In an undriven front wheel hub, this part clamps the bearing's inner ring to the hub and gives the wheel-speed signal. All positions run outward from the housing's mounting face. The ring, 40 mm in bore, starts at 20 mm. The hub has an inner involute spline, module 1.25 with 22 teeth and a pressure angle of 20 degrees, from 21 to 70 mm. There a recess 44 mm across gives a nut its seat, with free room to 105 mm. A sensor points inward at 14.5 mm, its tip 27 mm from the axis, and wants 32 teeth. The housing's bore is 64 mm. Side forces on the wheel reach 4 kN at the tread, 278 mm from the axis; spray gets in. 400 a year.

One shaft does both jobs. A collar 51 mm across, from 8 to 20 mm, bears on the bearing ring. Its rim carries the 32 teeth, module 1.5, which pass the sensor with a gap of 1.5 mm.

A spline 26 mm long engages the hub. It makes the teeth turn with the wheel and keeps the shaft from spinning while the nut is tightened. Between collar and spline the shank is 24 mm, below the spline's root, so the hob runs out freely.

The end is M20 x 1.5, and its nut fits the recess. The weakest section is the 17.6 mm relief behind the thread, 243 mm². A preload of 60 kN stresses it to 247 MPa and far exceeds the 4 kN of side force along the axis. The side force also tilts the hub with 4 kN x 278 mm = 1.1 kN m. On a face 40 to 51 mm across, the preload alone keeps the collar from lifting at one side only up to 60 kN x 10.3 mm = 0.6 kN m. The ring's seat on the hub has to carry the rest, so it must be a press fit.

Quenched and tempered 42CrMo4 carries the 247 MPa easily. The part is turned from bar, both sets of teeth are hobbed, and grease protects the bare steel.

CAD program (CadQuery, mm):

```python
"""Stub bolt."""

import math
import cadquery as cq

SPLINE, TONE = (1.25, 22), (1.5, 32)  # module, teeth
HUB_SPLINE = (42, 68)
TONE_Z = (8, 20)
SHAFT_END = [(25.5, TONE_Z[0]), (25.5, TONE_Z[1]), (12, TONE_Z[1]), (12, HUB_SPLINE[0]), (15, HUB_SPLINE[0]), (15, HUB_SPLINE[1]), (8.8, HUB_SPLINE[1]), (8.8, 72), (10, 72), (10, 90), (0, 90)]
STUB_BOLT = [(0, TONE_Z[0]), *SHAFT_END]
LEAD_IN = 0.5


def tooth_gaps(module, teeth, start, end, play=0.08, tip=1.05, root=1.25):
    """The gaps between involute teeth of 20 degrees; one tooth lies on +x."""
    pitch, pressure = module * teeth / 2, math.radians(20)
    base, outer, inner = pitch * math.cos(pressure), pitch + module * tip, pitch - module * root
    middle = 0.6 * base + 0.4 * outer

    def point(r, k, side):
        slant = math.acos(min(1, base / r))
        half = (math.pi / 2 - play / module) / teeth + math.tan(pressure) - pressure - math.tan(slant) + slant
        angle = 2 * math.pi * k / teeth + side * half
        return r * math.cos(angle), r * math.sin(angle)

    gaps = cq.Workplane("XY", origin=(0, 0, start)).circle(pitch + 2 * module).moveTo(*point(inner, 0, -1))
    for k in range(teeth):
        if k > 0:
            gaps = gaps.lineTo(*point(inner, k, -1))
        gaps = (
            gaps.lineTo(*point(base, k, -1))
            .threePointArc(point(middle, k, -1), point(outer, k, -1))
            .threePointArc(point(outer, k, 0), point(outer, k, 1))
            .threePointArc(point(middle, k, 1), point(base, k, 1))
            .lineTo(*point(inner, k, 1))
        )
    return gaps.close().extrude(end - start)


# A turned profile (radius, z) with a lead-in chamfer on each outside corner
result = (
    cq.Workplane("XZ")
    .polyline(STUB_BOLT)
    .close()
    .revolve(360, (0, 0, 0), (0, 1, 0))
    .edges("%CIRCLE")
    .filter(lambda e: round(e.radius(), 3) in (25.5, 15, 10))
    .chamfer(LEAD_IN)
    .cut(tooth_gaps(*TONE, *TONE_Z))  # read by the speed sensor
    .cut(tooth_gaps(*SPLINE, *HUB_SPLINE))
)
```
